- Stiffens the corner between an upright leg and a level rail in the side of a spray machine's frame.
- Datum: the inner corner, where the leg's face meets the rail's underside at 90 degrees.
- Both faces are 40 mm wide, with a central T-slot: mouth 8.2 mm, lips 4.3 mm thick. M6 slot nuts 6 mm thick fit inside.
- Room: 460 mm along the rail, where a second corner's brace begins, and 570 mm down the leg.
- Load: about 600 N along the brace, push or pull, in an emergency stop.
- Solvent vapour and overspray; wiped with thinners.
- 48 a year.

The brace has to turn a right-angled corner into a triangle and hold 600 N both ways. I saw it from 25 x 25 mm 6063 T-slot profile, narrower than the 40 mm faces, with a 45 degree mitre at each end. Its centre line meets leg and rail 410 mm from the corner. Each mitred foot reaches 18 mm further, which leaves 32 mm before the neighbouring brace's space.

One M6 screw holds each end, square to the mitre so that it pulls straight into the slot nut. An 11 mm counterbore takes the head down to 8 mm from the face: 8 + 4.3 + 6 mm suits a 20 mm screw. The load's share along the slot is 600 / √2 = 424 N. An M6 screw clamping with about 8 kN holds some 1.2 kN by friction, so no bracket is needed. Both ends are cut and drilled alike.

The part in FreeCAD (millimetres):

```python
"""Short brace. The origin is midway along its centre line, 205 mm from the leg's face and 205 mm below the rail; z runs along the profile and +x points away from the corner."""

import FreeCAD as App
import Part
from FreeCAD import Vector
import math

X = Vector(1, 0, 0)
Z = Vector(0, 0, 1)
SIDES = (-1, 1)
CLEAR = {3: 3.4, 4: 4.5, 5: 5.5, 6: 6.6, 8: 9.0}

SMALL_PROFILE = 25
# A T-slot: its mouth, the lip over the nut, the width inside, the straight part's depth and the whole depth.
SLOT_6 = (6.4, 2.2, 14, 4, 8)
CORE_6 = 5
SHORT_RUN = 410
BRACE_GRIP = 8


def t_slot(slot, face):
    """A T-slot in the face x = face, in the order of an anticlockwise outline."""
    mouth, lip, inside, straight, depth = slot
    floor = inside / 2 - (depth - straight)
    half = [(0, mouth / 2), (lip, mouth / 2), (lip, inside / 2), (straight, inside / 2), (depth, floor)]
    return [Vector(face - deep, -y, 0) for deep, y in half] + [Vector(face - deep, y, 0) for deep, y in reversed(half)]


QUARTERS = (0, 90, 180, 270)


def section_25():
    """The profile's outline: a T-slot and a rounded corner, four times round."""
    face = SMALL_PROFILE / 2
    r = 1.5
    slot = t_slot(SLOT_6, face)
    start = Vector(face, face - r, 0)
    middle = Vector(face - r + r * math.sqrt(0.5), face - r + r * math.sqrt(0.5), 0)
    end = Vector(face - r, face, 0)
    next_slot = Vector(-slot[0].y, face, 0)
    quarter = Part.makePolygon(slot + [start]).Edges
    quarter += [Part.Arc(start, middle, end).toShape(), Part.makeLine(end, next_slot)]
    edges = [e.rotated(Vector(0, 0, 0), Z, a) for a in QUARTERS for e in quarter]
    return Part.Face(Part.Wire(edges))


def brace_seats(run):
    """Where a brace's two screws bear, and the way each head points: square to the mitre, on the profile's core."""
    return [(Z * (end * (run / 2 - BRACE_GRIP) * math.sqrt(2)), (X - Z * end).normalize()) for end in SIDES]


def brace(run):
    half = run / math.sqrt(2)
    length = 2 * (half + SMALL_PROFILE)
    bottom = Vector(0, 0, -length / 2)
    piece = section_25().translated(bottom).extrude(Z * length)
    piece = piece.cut(Part.makeCylinder(CORE_6 / 2, length, bottom, Z))

    # 45 degree mitres, the long side at +x
    w = SMALL_PROFILE
    mitred = Part.Face(Part.makePolygon([
        Vector(-w, -w, -(half - w)),
        Vector(w, -w, -(half + w)),
        Vector(w, -w, half + w),
        Vector(-w, -w, half - w),
        Vector(-w, -w, -(half - w)),
    ])).extrude(Vector(0, 2 * w, 0))
    piece = piece.common(mitred)

    above = SMALL_PROFILE
    for seat, up in brace_seats(run):
        piece = piece.cut(Part.makeCylinder(11 / 2, above, seat + up * above, up * -1))
        piece = piece.cut(Part.makeCylinder(CLEAR[6] / 2, BRACE_GRIP + 0.5, seat, up * -1))
    return piece.removeSplitter()


result = brace(SHORT_RUN)
Part.show(result)
```
